This is the part that a metal sheet rests on while a laser cuts it, and it is consumed in the process. Each machine holds 60, which makes 9,000 a year before spares.

Heights count down from the underside of the sheet, lengths from the middle. Five upright plates carry the part, at 0, ±415 and ±745. Each has an open slot 3.4 mm wide, whose floor is 45 below the sheet; the plates' tops are 24 below it. The side bars of the frame leave 1,538 mm between them.

A sheet weighs up to 600 kg and seldom lies flat, so allow 500 N at any one point, five times the even share. The beam and molten slag strike from above. The part should touch as little of the sheet as possible, and one person must be able to swap it by hand.

Contact with the sheet marks it and catches the beam, so the top edge is cut into 64 teeth at 24 mm pitch, 20 high, with tips only 2 mm wide.

Below the teeth a solid strip 25 mm high carries the load. At 500 N midway between supports 415 apart, it sees 500 × 415 / 4 / (3 × 25² / 6) = 166 MPa, within the 235 MPa of S235. The supporting plates reach only 21 mm up from the slot floor, so they hold the strip and stay below the tooth gaps.

Sheet of 3 mm drops into the 3.4 mm slots with room for some spatter. The length of 1,536 leaves 1 mm at each end. No fastening is needed.

Laser cutting suits the toothed outline and needs no tool, so the owner can cut spares as well. The steel stays bare, because a coating would burn and smoke.

The model, in build123d:

```python
"""Slat."""

from build123d import *

SLAT_T = 3
SLAT_H = 45
TEETH, TOOTH_PITCH, TOOTH_H, TOOTH_TIP = 64, 24, 20, 2


def row(count, pitch, middle=0):
    return [middle + (k - (count - 1) / 2) * pitch for k in range(count)]


def across(y):
    """The x-z plane at y; it looks to the front."""
    return Plane.XZ.offset(-y)


def prism(plane, depth, corners, radius=0, mode=Mode.ADD):
    with BuildSketch(plane) as outline:
        Polygon(*corners, align=None)
        if radius:
            fillet(outline.vertices(), radius)
    extrude(outline.sketch, depth, dir=plane.z_dir, mode=mode)


half = TEETH * TOOTH_PITCH / 2
flanks = ((-TOOTH_TIP / 2, 0), (TOOTH_TIP / 2, 0), (TOOTH_PITCH / 2, -TOOTH_H))
teeth = [(x + dx, z) for x in row(TEETH, TOOTH_PITCH) for dx, z in flanks]
with BuildPart() as part:
    prism(across(SLAT_T / 2), SLAT_T, [(half, -SLAT_H), (-half, -SLAT_H), (-half, -TOOTH_H), *teeth])

result = part.part
```
